This is the sheave of a V-belt pulley that stays put on its shaft tube. Take z = 0 at the plane where its belt side is flat, positive away from the belt.

The belt is 35 mm wide, 14 deep, 26 degrees included, and works between radii of 58 and 132.6. It pushes with 3,000 N, centred at 75 mm radius on one side, and brings 100 N m. The tube has a knurled 41.08 mm seat, a 52 mm flange whose face is at z = 45, and a nut whose face is at z = 59.

The opposite sheave slides. When closed, its 55 mm hub reaches z = 40, and its web slopes from radius 28 at z = 12.5 to radius 43 at z = 1.5, then runs flat to radius 52. Riders must be able to force the sheaves apart from behind with two M6 screws.

Up to 8,000 rpm, dusty and wet, -30 to 100 C. Keep within 300 mm diameter. We need 20,000 a year; weight matters.

Low weight, a ribbed back and this volume point to pressure die casting in A380. Cone, recess and bore are then turned in one holding, so the belt face runs true to the seat.

The cone leans 13 degrees, from radius 59 out to a 265 mm rim, with a 5 mm wall. Eighteen slightly curved ribs, 2.2 mm thick at the crest and deepest at the hub, carry the one-sided push inward.

The middle is dished to take the other sheave's hub: 57 mm across at the floor, which leaves 1 mm all round, and opening outward with draft. Behind that floor a 14 mm thick hub fills the space between flange and nut. Its 41 mm bore gives the knurl 0.08 mm of bite.

Two M6 holes sit opposite each other at 47.5 mm radius, facing the middle of the neighbour's flat track. The wall thickens there to a shelf that gives 9 mm of thread.

The model, in build123d:

```python
"""Fixed sheave."""

from math import radians, tan
from build123d import *

SHEAVE_D, CONE_D, CONE_ANGLE, WALL = 265, 118, 13, 5  # 26 degree groove for a belt 35 wide and 14 deep
RIM_H, RIM_EDGE = 24.5, 1
TRACK_D, TRACK_BORE, TRACK_H, WEB_H, WEB_BLEND = 104, 86, 2.5, 13.5, 6  # the movable web thickens toward its hub and nests in the fixed one
DRAFT = 1.5
BLEND, BOSS_BLEND, FIN_BLEND, CORNER, CHAMFER = 3, 2, 1.2, 1, 0.5
FIN_T = 2.2
RIM_BLEND = 5
FINS = 21
FIN_PITCH = 360 / FINS
HUB_NOSE = 41
RIBS, RIB_CREST = 18, [(25, 0, 56), (45, 1, 42), (70, 6, 30), (95, 13, 24), (129, 13, 22)]
LIP_D, LIP_FOOT_D = 256, 251
FIXED_HUB_D, FIXED_HUB_L, FIXED_BORE, RECESS_D, RECESS_DRAFT, RECESS_PLAY = 55, 14, 41, 57, 2.5, 1
JACK_D, JACK_L, JACK_AT = 6, 9, (12, 192)  # two M6 screws, run in against the web's track, spread the sheaves for a belt change
FLANGE_T = 4
RECESS_DEPTH = HUB_NOSE + FLANGE_T
FIXED_HUB_TOP, JACK_R = RECESS_DEPTH + FIXED_HUB_L, (TRACK_D + TRACK_BORE) / 4


def cone(r):
    """Height of the belt face at radius r."""
    return (r - CONE_D / 2) * tan(radians(CONE_ANGLE))


def lean(height, angle=DRAFT):
    return height * tan(radians(angle))


def turned(*corners):
    """A revolve about z through corners (r, z) or (r, z, fillet radius)."""
    with BuildPart(mode=Mode.PRIVATE) as body:
        with BuildSketch(Plane.XZ) as section:
            Polygon(*[corner[:2] for corner in corners], align=None)
            for r, z, radius in (corner for corner in corners if any(corner[2:])):
                fillet(section.vertices().sort_by_distance((r, z, 0))[0], radius)
        revolve(axis=Axis.Z)
    return body.part


def fin(crest):
    """A drafted, round-topped fin that hangs from its crest line."""
    depth = crest[0][2]
    foot = FIN_T / 2 + lean(depth)
    with BuildPart(mode=Mode.PRIVATE) as body:
        with BuildLine() as path:
            Spline(*crest)
        with BuildSketch(Plane(crest[0], x_dir=(0, 1, 0), z_dir=(1, 0, 0))):
            with BuildLine():
                flanks = Polyline((-FIN_T / 2, -FIN_T / 2), (-foot, -depth), (foot, -depth), (FIN_T / 2, -FIN_T / 2))
                TangentArc(flanks @ 1, flanks @ 0, tangent=flanks % 1)
            make_face()
        sweep(path=path.line, normal=(1, 0, 0))
    return body.part


def dish(*corners):
    """A sheave's back from its chamfered edge inward, left solid underneath."""
    edge, under = SHEAVE_D / 2 + WALL, -FIXED_HUB_TOP
    return turned((0, under), (edge, under), (edge, RIM_H - WALL - CHAMFER), (SHEAVE_D / 2 - CHAMFER, RIM_H), *corners)


def belt_face():
    """The corners of the turned cone and rim, from the inside out."""
    return [(CONE_D / 2, 0), (SHEAVE_D / 2, cone(SHEAVE_D / 2), RIM_EDGE), (SHEAVE_D / 2, RIM_H + 1)]


def bore(d, low, high):
    """The corners of a bore with chamfered mouths, from the top down."""
    return [(d / 2 + CHAMFER, high), (d / 2, high - CHAMFER), (d / 2, low + CHAMFER), (d / 2 + CHAMFER, low)]


def web(root):
    """The corners (r, depth, fillet radius) of the nesting webs, from the radius root at the hub out to the flat."""
    return [(root, WEB_H, WEB_BLEND), (TRACK_BORE / 2, TRACK_H, BLEND), (TRACK_D / 2, TRACK_H, BOSS_BLEND), (TRACK_D / 2 + BLEND, 0, BOSS_BLEND)]


def fixed_casting(hub_top, *front):
    """The fixed sheave's ribbed back, closed by the corners of its front from the hub's top round to the rim."""
    over, waist, shelf = FIXED_HUB_TOP + WALL, RECESS_D / 2 + WALL, TRACK_H + JACK_L
    with BuildPart(mode=Mode.PRIVATE) as casting:
        add(dish((LIP_D / 2, RIM_H, BOSS_BLEND), (LIP_FOOT_D / 2, cone(LIP_FOOT_D / 2) + WALL, BLEND), (CONE_D / 2, WALL, WEB_BLEND),
                 (TRACK_D / 2, shelf, BLEND), (TRACK_BORE / 2 - CORNER, shelf, BLEND), (waist + lean(RECESS_DEPTH - WEB_H, RECESS_DRAFT), WEB_H + BLEND, WEB_BLEND),
                 (waist, RECESS_DEPTH - CORNER, RIM_BLEND), (FIXED_HUB_D / 2 + CHAMFER, RECESS_DEPTH + WALL + CORNER, RIM_BLEND),
                 (FIXED_HUB_D / 2, over), (0, over)), rotation=(0, 0, -FIN_PITCH / 3))
        with PolarLocations(0, RIBS):
            add(fin(RIB_CREST))
        fillet(casting.edges(Select.NEW), FIN_BLEND)
        add(turned(*front, (CONE_D / 2, hub_top)), mode=Mode.INTERSECT)
    return casting.part


def recess(stock=0):
    """The corners of the fixed sheave's room for the movable hub and web, from its floor to the flat."""
    root = RECESS_D / 2 + lean(RECESS_DEPTH - WEB_H, RECESS_DRAFT) - RECESS_PLAY
    return [(RECESS_D / 2 - stock, RECESS_DEPTH - stock, BOSS_BLEND), *[(r + RECESS_PLAY - stock, depth - stock, radius) for r, depth, radius in web(root)]]


with BuildPart() as sheave:
    add(fixed_casting(FIXED_HUB_TOP, *bore(FIXED_BORE, RECESS_DEPTH, FIXED_HUB_TOP), *recess(), *belt_face()))
    with Locations([Rot(Z=a) * Pos(JACK_R, 0) for a in JACK_AT]):
        Hole(JACK_D / 2)

result = sheave.part
```
